Two small wheels under the nose of a pipe crawler keep it from digging in where the floor rises. This axle carries both. It doesn't turn.

It hangs under a steel tray 124 mm wide and 8 mm thick, with its axis 10 mm below the tray's underside. The tray has two 9 mm holes, 48 mm to each side of the middle, for M8 screws from above.

Each wheel is 26 mm wide, centred 88 mm from the middle, and runs on two 6001 bearings (12 × 28 × 8 mm). The inner bearing starts 77 mm from the middle. Bearings and spacers take 28 mm, then come a 2.5 mm washer and an M12 nut, 10.8 mm high. Nothing may pass 130 mm from the middle.

One wheel may take 600 N. The axle lives in silty water, and crews change wheels on site. Build rate: 30 a year.

Silty water and a thread that must still undo on site call for 304 stainless. Stainless nuts can gall on it, so the threads are cleaned and get medium thread-locking compound at each wheel change: it lubricates them as the nut goes on, holds the nut, and still gives way to a spanner. The axle is turned from bar, then milled and tapped.

The barrel is 22 mm thick and reaches 66 mm each way, just past the tray's edge. A flat, 10 mm from the axis, seats it against the tray and sets the wheels' height. Two M8 threads go right through the barrel, so silt can be washed out of them.

Outside the barrel a 16 mm neck ends in a shoulder at 77 mm. It touches only the bearing's inner ring. From there 12 mm journals run out to 120 mm and end in M12 threads, which leaves 1.7 mm beyond the nut.

The wheel's load acts 11 mm outside the shoulder. With 600 N that is 6.6 N m on a 12 mm journal, or 39 MPa.

CAD program (build123d, mm):

```python
"""Guide axle. z runs along it from its middle, and x points up to the tray."""

from build123d import *

BEAM_LOW = 68
BEAM_HALF = 62
GUIDE_W = 26
GUIDE_X = 75
GUIDE_Z = 50
GUIDE_AXLE_D = 22
GUIDE_AXLE_L = 240
GUIDE_SCREW_X = 48
TRAY_T = 8
GUIDE_BORE = 12
GUIDE_BEARING_W = 8
SPACER_D = 16
SPACER_L = 6
GUIDE_SHOULDER = GUIDE_X + (GUIDE_W - SPACER_L) / 2 - GUIDE_BEARING_W


def half_section(points):
    """The half section of a round piece about z, from (radius, z)."""
    return Plane.XZ * Face(Wire.make_polygon(points))


def both_ends(half):
    """A section that is the same at both ends, from the points of its upper half."""
    return half_section(half + [(r, -z) for r, z in reversed(half)])


GUIDE_FLAT = BEAM_LOW - TRAY_T - GUIDE_Z
GUIDE_BARREL = BEAM_HALF + 4

r, seat, end = GUIDE_AXLE_D / 2, GUIDE_BORE / 2, GUIDE_AXLE_L / 2
with BuildPart() as axle:
    revolve(both_ends([(r, GUIDE_BARREL - 1), (r - 1, GUIDE_BARREL), (SPACER_D / 2, GUIDE_BARREL), (SPACER_D / 2, GUIDE_SHOULDER), (seat, GUIDE_SHOULDER), (seat, end - 1.2), (seat - 1.2, end), (0, end)]), Axis.Z)
    with Locations((GUIDE_FLAT, 0, 0)):
        Box(r, GUIDE_AXLE_D, GUIDE_AXLE_L, align=(Align.MIN, Align.CENTER, Align.CENTER), mode=Mode.SUBTRACT)
    with Locations([(0, 0, z) for z in (-GUIDE_SCREW_X, GUIDE_SCREW_X)]):
        Cylinder(8 / 2, GUIDE_AXLE_D + 2, rotation=(0, 90, 0), mode=Mode.SUBTRACT)

result = axle.part
```
